Two rails, one along each side of a resistor box, hold a bank of ceramic elements on seven M8 rods that run across from rail to rail. The bank weighs about 8 kg. In transport it sees 3 g, and sideways sway must stay under 1 mm for each g.

The end panels' inner faces are 731 mm apart. Each rail end meets two M6 carriage bolts, 25.4 mm apart in height and 27.5 mm inward from the rail's nominal outer face. The rods stand at 73.5 mm pitch, the first 294 mm from mid-length, all at mid-height of the bolts. The fired cores vary, so each rail must be able to move 4.5 mm in or out. Insulated leads run along the rail and need support and ties. It gets hot and must conduct to earth through its bolts. 1,200 a year, the same piece left and right.

Sideways sway decides the section. A plain strip, 50 x 3 mm, has 50 x 3³ / 12 = 113 mm4 that way. Half the bank at 1 g, 39 N spread over 731 mm, would bow it 8.4 mm. Folding an 18 mm ledge along the lower edge raises this to about 2,700 mm4, allowing for the slanted main axes of an L-section, and cuts the bow to about 0.4 mm. The ledge also gives the leads a shelf, with six 5 mm holes above it for ties.

Each end is folded into a 42 mm tab. Its bolt slots are 16 mm long, so the rail can follow the cores by 4.8 mm either way. The rods pass through slots of 20 x 9 mm. There are nine, placed symmetrically about the middle with two left spare, so the same rail turned round fits the other side. Two 24 mm holes lie between the slots.

The rail is punched and folded from galvanised sheet: zinc protects it and still conducts under the bolts, where paint would need masking.

The part in CadQuery (millimetres):

```python
"""Rail."""

import cadquery as cq

LENGTH = 735
PANEL_T = 2
RAIL_Y, RAIL_H, RAIL_T, RAIL_TAB = 204, 44, 3, 42
RAIL_L = LENGTH - 2 * PANEL_T
LEDGE_W, LEDGE_L = 18, 630  # stiffens the rail sideways and carries the tap leads
BOLT_GRID = (353, 25.4)
BOLT_SLOT = (16, 7.5)  # sets the rails to the fired cores, whose length strays 3%
BOLT_IN = RAIL_Y - BOLT_GRID[0] / 2
RAIL_HOLE_D, RAIL_HOLE_X = 24, 192
ROD_SLOT = (20, 9)
ROD_SLOTS = 9
ROWS = 7
ROW_PITCH = 73.5
ROW_X = [(i - (ROD_SLOTS - 1) / 2) * ROW_PITCH for i in range(ROWS)]
GAP_X = [x + ROW_PITCH / 2 for x in ROW_X]
TIE_HOLE, TIE_DROP, TIE_HOLE_X = 5, 13, [side * GAP_X[row] for row in (0, 2, 3) for side in (1, -1)]

channel = (
    cq.Workplane("XY")
    .box(RAIL_L, RAIL_H, RAIL_TAB, centered=(True, True, False))
    .edges("|Y and <Z")
    .fillet(2 * RAIL_T)
    .cut(
        cq.Workplane("XY", origin=(0, 0, RAIL_T))
        .box(RAIL_L - 2 * RAIL_T, RAIL_H, RAIL_TAB, centered=(True, True, False))
        .edges("|Y and <Z")
        .fillet(RAIL_T)
    )
)

foot = -RAIL_H / 2 - 2 * RAIL_T
ledge = (
    cq.Workplane("XY", origin=(0, foot, 0))
    .box(LEDGE_L, -foot, LEDGE_W, centered=(True, False, False))
    .edges("|X and <Y and <Z")
    .fillet(2 * RAIL_T)
    .cut(
        cq.Workplane("XY", origin=(0, foot + RAIL_T, RAIL_T))
        .box(LEDGE_L, -foot, LEDGE_W, centered=(True, False, False))
        .edges("|X and <Y and <Z")
        .fillet(RAIL_T)
    )
)

holes = (
    cq.Workplane("XY")
    .rarray(ROW_PITCH, 1, ROD_SLOTS, 1)
    .slot2D(*ROD_SLOT)
    .extrude(RAIL_T)
    .pushPoints([(x, -TIE_DROP) for x in TIE_HOLE_X])
    .circle(TIE_HOLE / 2)
    .extrude(RAIL_T)
    .pushPoints([(-RAIL_HOLE_X, 0), (RAIL_HOLE_X, 0)])
    .circle(RAIL_HOLE_D / 2)
    .extrude(RAIL_T)
)

bolt_slots = (
    cq.Workplane("YZ", origin=(0, 0, BOLT_IN))
    .rarray(BOLT_GRID[1], 1, 2, 1)
    .rect(BOLT_SLOT[1], BOLT_SLOT[0])
    .extrude(RAIL_L / 2, both=True)
)

result = channel.union(ledge).cut(holes).cut(bolt_slots)
```
